- Connects a pneumatic piston rod to a toggle's cross pin, and tells a sensor that the clamp has closed.
- Datum: the cross pin's axis; forward is the closing direction.
- Cross pin: 10.03 mm, pressed in. Links run on both sides, their inner faces 3.85 mm from the centre plane.
- Front: a fixed stop meets it 9 mm ahead of the pin.
- Rear: an M6 stud enters by 12 mm. At the clamp's widest opening the rod's nut sits against the end face, 44.5 mm behind the pin; for smaller openings it is set up to 68.2 mm further back on the stud.
- Inductive sensor: 2 mm range, face 11.5 mm above the rod's axis, centre 40.8 mm behind the pin when closed; it can be slid 2 mm forward or 0.5 mm back to set it. It must trip only in the last 0.3 mm of travel.
- Housing: 18 mm wide, widening to 22.4 mm at axis height.
- Push 1,005 N, pull 880 N. Side loads stay in the pin.
- Greased. 300 a year.

The sensor shapes this part most. A 21 mm collar, 4 mm long at the rear, passes 1 mm under its face, and the collar's front edge stands 0.3 mm past the sensor's middle when the clamp is shut. That is only where setting starts: a sensor may trip before it is half covered, so it is slid until it trips in the last 0.3 mm. Everything else must stay invisible. The 17 mm body passes at 3 mm, beyond the 2 mm range, and a 12 mm waist just ahead of the collar gives the edge a clean drop of 4.5 mm.

These are round features, so it is turned from 42CrMo4 bar. Two flats, 7.5 mm apart, are then milled at the front. They leave 0.1 mm to each link, and the 10 mm eye is reamed through them for the pressed pin.

The nose is bevelled 3 mm and ends 9 mm ahead of the eye, where it meets the stop. At the rear the M6 thread is 13.5 mm deep, more than the stud's 12 mm. The piece is blackened.

The model, in build123d:

```python
"""Rod end. The cross pin's axis is y, through the origin; z points forward and x up."""

import math
from typing import NamedTuple
from build123d import *

YM = (0, -1, 0)
ZP = (0, 0, 1)
PITCH = {2.5: 0.45, 3: 0.5, 4: 0.7, 5: 0.8, 6: 1, 8: 1.25, 10: 1.5}  # ISO 261 coarse
G18 = 9.728
G18_CORE = 8.8
LEAD = 0.5  # lead-in at the mouth of a hole
POINT = 140  # carbide drills
CRANK_T = 7.5
PIN_D = 10
ROD_END_D, ROD_END_NECK, ROD_END_NOSE, ROD_END_TAIL, ROD_END_FLAT, ROD_END_BEVEL = 17, 12, 9, 44.5, 10, 3
FLAG_D = 21
CLOSED_FLAG = 4
STUD_D = 6
STUD_IN = 12


class Holes(NamedTuple):
    """Like holes: their mouths, the way in, the finished diameter and its depth."""

    spots: list
    way: tuple
    d: float
    depth: float
    kind: str = "drill"  # drill, flat (bottomed), ream or tap
    through: bool = False
    sink: tuple = None  # counterbore: diameter, depth
    lead: float = LEAD
    pitch: float = None

    @property
    def thread_pitch(self):
        return self.pitch or PITCH[self.d]

    @property
    def core(self):
        """The drill."""
        if self.kind == "tap":
            return G18_CORE if self.d == G18 else round(self.d - self.thread_pitch + 0.001, 1)
        return round(self.d - 0.2, 1) if self.kind == "ream" else self.d

    @property
    def drilled(self):
        """How deep the drill's full diameter goes."""
        if self.through or self.kind in ("drill", "flat"):
            return self.depth
        return self.depth + (1 if self.kind == "ream" else round(2 * self.thread_pitch, 1))


def cut_holes(table):
    """Cuts each set of holes into the part that is being built."""
    for h in table:
        mouth = (h.sink[0] if h.sink else h.d) / 2
        rim = [(0, 0.3), (mouth + h.lead + 0.3 * bool(h.lead), 0.3), (mouth, -h.lead)]
        if h.sink:
            rim += [(mouth, -h.sink[1]), (h.d / 2, -h.sink[1])]
        if h.through:
            rim += [(h.d / 2, -h.depth - 0.3), (0, -h.depth - 0.3)]
        else:
            point = 0 if h.kind == "flat" else h.core / 2 / math.tan(math.radians(POINT / 2))
            rim += [(h.d / 2, -h.depth)] + [(h.core / 2, -h.depth), (h.core / 2, -h.drilled)] * (h.core < h.d) + [(0, -h.drilled - point)]
        tool = Solid.revolve(Face(Wire.make_polygon([(r, 0, z) for r, z in rim])), 360, Axis.Z)
        with Locations(*[Plane(spot, z_dir=-Vector(h.way)) for spot in h.spots]):
            add(tool, mode=Mode.SUBTRACT)


def outline(corners, plane=Plane.XY):
    """A sketch through corners (a, b) or (a, b, radius)."""
    with BuildSketch(plane) as sketch:
        with BuildLine():
            Polyline(*[c[:2] for c in corners], close=True)
        make_face()
        for a, b, radius in (c for c in corners if len(c) == 3):
            fillet(sketch.vertices().sort_by_distance((a, b, 0))[0], radius)
    return sketch.sketch


ROD_END_PROFILE = [(0, -ROD_END_TAIL), (FLAG_D / 2 - 0.3, -ROD_END_TAIL), (FLAG_D / 2, 0.3 - ROD_END_TAIL), (FLAG_D / 2, CLOSED_FLAG - ROD_END_TAIL), (ROD_END_D / 2, CLOSED_FLAG - ROD_END_TAIL),
                   (ROD_END_D / 2, ROD_END_NOSE - ROD_END_BEVEL), (ROD_END_D / 2 - ROD_END_BEVEL, ROD_END_NOSE), (0, ROD_END_NOSE)]
ROD_END_WAIST = (ROD_END_NECK, CLOSED_FLAG - ROD_END_TAIL, ROD_END_TAIL - CLOSED_FLAG - ROD_END_FLAT - 2)
ROD_END_HOLES = [
    Holes([(0, 0, -ROD_END_TAIL)], ZP, STUD_D, STUD_IN + 1.5, "tap", lead=0.3),
    Holes([(0, CRANK_T / 2, 0)], YM, PIN_D, CRANK_T, "ream", True, lead=0.3),
]


def groove(root, start, width):
    """Cuts a groove round z into the part that is being built."""
    revolve(outline([(root / 2, start), (root, start), (root, start + width), (root / 2, start + width)], Plane.XZ), Axis.Z, mode=Mode.SUBTRACT)


def two_flats(across, start, length):
    """Cuts two flats that face along y into the part that is being built."""
    with BuildSketch(Plane.XY.offset(start)) as sides:
        with GridLocations(0, across + FLAG_D, 1, 2):
            Rectangle(2 * FLAG_D, FLAG_D)
    extrude(sides.sketch, length, mode=Mode.SUBTRACT)


with BuildPart() as end:
    revolve(outline(ROD_END_PROFILE, Plane.XZ), Axis.Z)
    groove(*ROD_END_WAIST)
    two_flats(CRANK_T, -ROD_END_FLAT, ROD_END_FLAT + ROD_END_NOSE)
    cut_holes(ROD_END_HOLES)

result = end.part
```
